A drone's arm folds at a hinge, and this part locks it open by hand, with wet gloves and no tools. It must stay on the arm when loosened.

Datum: the butt faces of the hinge, x = 0, positive toward the rotor.
- Inner half: 43 mm diameter from 0 to −11.5, then a male M46 × 1.5 thread to −21.5. Next comes a groove 2 mm wide and 44 mm in diameter, holding an O-ring 44 × 1.5. A 47 mm flange begins at −26.5.
- Outer half: 43 mm diameter from 0 to a shoulder at x = 12. Beyond that is the 40 mm arm tube.

To let the arm fold, nothing of the part may be left inward of x = 34. At full thrust the joint sees 41 N m of bending. Dust and spray get everywhere. 1,600 a year.

The part must pull the outer half's shoulder toward the inner half's thread, and come undone by hand. So it is a sleeve with a female thread at one end and a lip at the other. The 4 mm thick lip has a 40.4 mm bore, which slides on the tube but catches the 43 mm shoulder. A 43.1 mm bore bridges the butt and keeps both halves in line.

The mouth, 46.4 mm in bore, squeezes the O-ring from 1.5 to 1.2 mm. This brakes the sleeve against working loose.

Sixteen grooves, 4 mm wide and 0.8 mm deep, give wet gloves a grip. They run the full length, so they come free with an extruded 6061 profile, which is sawn, bored and threaded. The outside is 51 mm. Apart from the chamfered mouth, the thinnest wall is 1.5 mm, under a groove beside the thread. If the sleeve alone carried the 41 N m, it would see about 12 MPa. Hard anodising resists wear.

CAD program (build123d, mm):

```python
"""Lock sleeve. Its lip draws the outer half against the inner one, and its bore bridges the butt."""

import math
from build123d import *

LEAD_IN = 0.5
OUTER_TUBE = (314, 600)
HINGE_R = 302
LOCK_THREAD = 46
LOCK_SPAN = (-21.5, -11.5)
SLEEVE_D, SLEEVE_SPAN, SLEEVE_LIP_D, SLEEVE_BORE = 51, (-26, 16), 40.4, 43.1
SLEEVE_THREAD_END, SLEEVE_RELIEF, SLEEVE_RELIEF_D = -12, 3, 46.4
SLEEVE_RIBS, SLEEVE_GROOVE = 16, (4, 0.8)
X = Vector(1, 0, 0)
Y = Vector(0, 1, 0)


def outline(corners):
    """A face through corners (u, v) or (u, v, radius)."""
    turning = sum(a[0] * b[1] - a[1] * b[0] for a, b in zip(corners, [*corners[1:], corners[0]]))
    with BuildSketch() as sketch:
        Polygon(*[c[:2] for c in (corners if turning > 0 else corners[::-1])], align=None)
        for radius in sorted({c[2] for c in corners if len(c) > 2 and c[2]}):
            fillet([v for v in sketch.vertices() if any(c[2:] == (radius,) and math.dist(c[:2], (v.X, v.Y)) < 1e-4 for c in corners)], radius)
    return sketch.sketch


def turned(corners, axis=Axis.Z):
    """Corners (radius, place along the axis), revolved about that axis."""
    across = X if abs(axis.direction.X) < 0.5 else Y
    with BuildPart() as part:
        revolve(Plane(axis.position, x_dir=across, z_dir=across.cross(axis.direction)) * outline(corners), axis)
    return part.part


def spin(corners, axis=Axis.Z, mode=Mode.ADD, at=Location()):
    add(at * turned(corners, axis), mode=mode)


COLLAR_X = OUTER_TUBE[0] - HINGE_R


def sleeve_section():
    wide, deep = SLEEVE_GROOVE
    with BuildSketch() as sketch:
        Circle(SLEEVE_D / 2)
        with PolarLocations(SLEEVE_D / 2, SLEEVE_RIBS):
            RectangleRounded(2 * deep, wide, 0.5, mode=Mode.SUBTRACT)
    return sketch.sketch


SLEEVE_MOUTH = [(SLEEVE_RELIEF_D / 2 + LEAD_IN, SLEEVE_SPAN[0]), (SLEEVE_RELIEF_D / 2, SLEEVE_SPAN[0] + 3 * LEAD_IN), (SLEEVE_RELIEF_D / 2, LOCK_SPAN[0])]

start, end = SLEEVE_SPAN
relief = SLEEVE_THREAD_END + SLEEVE_RELIEF
with BuildPart() as part:
    extrude(Plane.YZ.offset(start) * sleeve_section(), end - start)
    spin([(0, start), *SLEEVE_MOUTH, (LOCK_THREAD / 2, LOCK_SPAN[0]), (LOCK_THREAD / 2, SLEEVE_THREAD_END), (SLEEVE_RELIEF_D / 2, SLEEVE_THREAD_END), (SLEEVE_RELIEF_D / 2, relief),
          (SLEEVE_BORE / 2 + LEAD_IN, relief), (SLEEVE_BORE / 2, relief + LEAD_IN), (SLEEVE_BORE / 2, COLLAR_X), (SLEEVE_LIP_D / 2, COLLAR_X),
          (SLEEVE_LIP_D / 2, end), (0, end)], Axis.X, Mode.SUBTRACT)

result = part.part
```
